The top of each leg post ends in an open socket at the robot's shoulder. I want a shaped cap there that slopes away outward. Two per robot, 100,000 a year.

The post is 10 mm square. Its end socket is 8.0 across and 7.5 deep, with an 8.6 mouth 0.5 deep. From the post's axis, the flank gears start 15 mm toward the body; outward and upward it's free. In other builds the same piece plugs into 20 mm cubes, side by side with more cubes, and must not jam between them. Those sockets are only 5.3 deep. It carries nothing but a child's push and pull.

Since the piece must sit next to 20 mm cubes, its base is 19.9 wide. From the peg's axis it reaches 9.95 toward the body, about 5 clear of the gears, and 5.3 outward.

It is 15.3 tall, with an upright back and a hollow front of 22 radius. Both ends of that curve finish in lands, 0.8 high at the foot and 0.6 wide at the top, as a sharp edge would neither fill well nor feel good.

The peg is 5 long, which suits the shallower sockets. It slides at 7.9 and grips by three ribs at 8.08, 1% of strain in ABS.

Inside, it is cored from below to 1.4 walls. The post is narrower than the base and would bear on the outer wall alone, so two crossed ribs, about 12 long and 1.0 thick at the base, stop it level with the base. Peg, hollow and ribs all draw one way, which keeps the mould to two plates.

The part in CadQuery (millimetres):

```python
"""Concave block."""

from math import dist, radians, sqrt, tan
import cadquery as cq

HOLE = 8
MOUTH_DEPTH = 0.8
GRIP = 0.08  # interference of a push fit, the 1% of strain that ABS bears for good
PEG, PEG_LENGTH, PEG_BORE = 7.9, 5, 5.4
PEG_RIBS, PEG_RIB = 3, 2  # a peg grips by these alone, and goes in and out by hand
LEAD = 0.3  # lead-in chamfer
DRAFT = 0.5
SLOPE = tan(radians(DRAFT))
FIT_SLOPE = tan(radians(0.75))
BLEND = 0.7
CUBE = 20
STOP_RIB, STOP_RIB_SPAN = 1.2, 12
BLOCK, BLOCK_WALL = 19.9, 1.4  # a shaped block is a little under size, so that it fits beside a cube
CONCAVE_SIZE, CONCAVE_RADIUS = 15.3, 22
CONCAVE_LAND = 0.8  # in place of two sharp edges


def tapered(diameter, depth):
    """Radius of a hole, or of the peg that fits it, at a depth from the face; both taper by the draft."""
    return diameter / 2 - FIT_SLOPE * (depth - MOUTH_DEPTH)


def peg_blank(diameter, start, length):
    """A plain peg along +Z from start to its led-in tip."""
    points = [(0, start), (tapered(diameter, start), start), (tapered(diameter, length - LEAD), length - LEAD),
              (tapered(diameter, length) - LEAD, length), (0, length)]
    return cq.Workplane("XZ").polyline(points).close().revolve(360, (0, 0, 0), (0, 1, 0))


def solid_peg(start=0.0, length=PEG_LENGTH, rib_width=PEG_RIB):
    """A peg that slides in its hole, with the ribs that grip."""
    shank = peg_blank(PEG, start, length)
    grip = peg_blank(HOLE + GRIP, start, length)
    rib = cq.Workplane("XY").box(HOLE, rib_width, 2 * CUBE, centered=(False, True, True))
    for i in range(PEG_RIBS):
        shank = shank.union(rib.rotate((0, 0, 0), (0, 0, 1), i * 360 / PEG_RIBS).intersect(grip))
    return shank


def shaped_block(outside, inside):
    """A hollow block on XY with its peg down and its upright wall on -X; outside and inside bound it and its room from above."""
    opening = BLOCK - 2 * BLOCK_WALL
    boss = cq.Solid.makeCone(tapered(HOLE + GRIP, 0), tapered(HOLE + GRIP, -2 * CUBE), CUBE)
    room = (
        cq.Workplane("XY")
        .rect(opening, opening)
        .extrude(CUBE, taper=DRAFT)
        .intersect(inside)
        .cut(cq.Workplane(obj=boss))
        .edges("not <Z")  # every edge but those of the mouth: the walls meet without a notch
        .fillet(BLEND)
    )
    # ribs that stop a rod on the peg
    web = STOP_RIB + SLOPE * CUBE
    roof = cq.Plane(origin=(0, 0, CUBE), xDir=(1, 0, 0), normal=(0, 0, -1))
    for size in ((STOP_RIB_SPAN, web), (web, STOP_RIB_SPAN)):
        room = room.cut(cq.Workplane(roof).rect(*size).extrude(CUBE, taper=DRAFT))

    bore = cq.Workplane(
        obj=cq.Solid.makeCone(PEG_BORE / 2, PEG_BORE / 2 - SLOPE * CUBE, CUBE, pnt=cq.Vector(0, 0, -PEG_LENGTH))
    ).intersect(inside)

    return (
        cq.Workplane("XY")
        .rect(BLOCK, BLOCK)
        .extrude(CUBE + 1, taper=DRAFT)
        .intersect(outside)
        .union(solid_peg().rotate((0, 0, 0), (0, 1, 0), 180))
        .cut(room)
        .cut(bore)
    )


half, land = CUBE / 2, CONCAVE_LAND
toe, top = (CONCAVE_SIZE - half, land), (land - half, CONCAVE_SIZE)
ahead = sqrt(CONCAVE_RADIUS**2 - dist(toe, top) ** 2 / 4) / sqrt(2)
sections = []
for wall in (0, BLOCK_WALL):
    hollow = (
        cq.Workplane("XZ")
        .moveTo((toe[0] + top[0]) / 2 + ahead, (toe[1] + top[1]) / 2 + ahead)
        .circle(CONCAVE_RADIUS + wall)
        .extrude(CUBE, both=True)
    )
    section = (
        cq.Workplane("XZ")
        .moveTo(toe[0] - CUBE, CONCAVE_SIZE - 2 * CUBE)
        .rect(CUBE, 2 * CUBE, centered=False)
        .extrude(CUBE, both=True)
        .cut(hollow)
    )
    sections.append(section)

result = shaped_block(*sections)
```
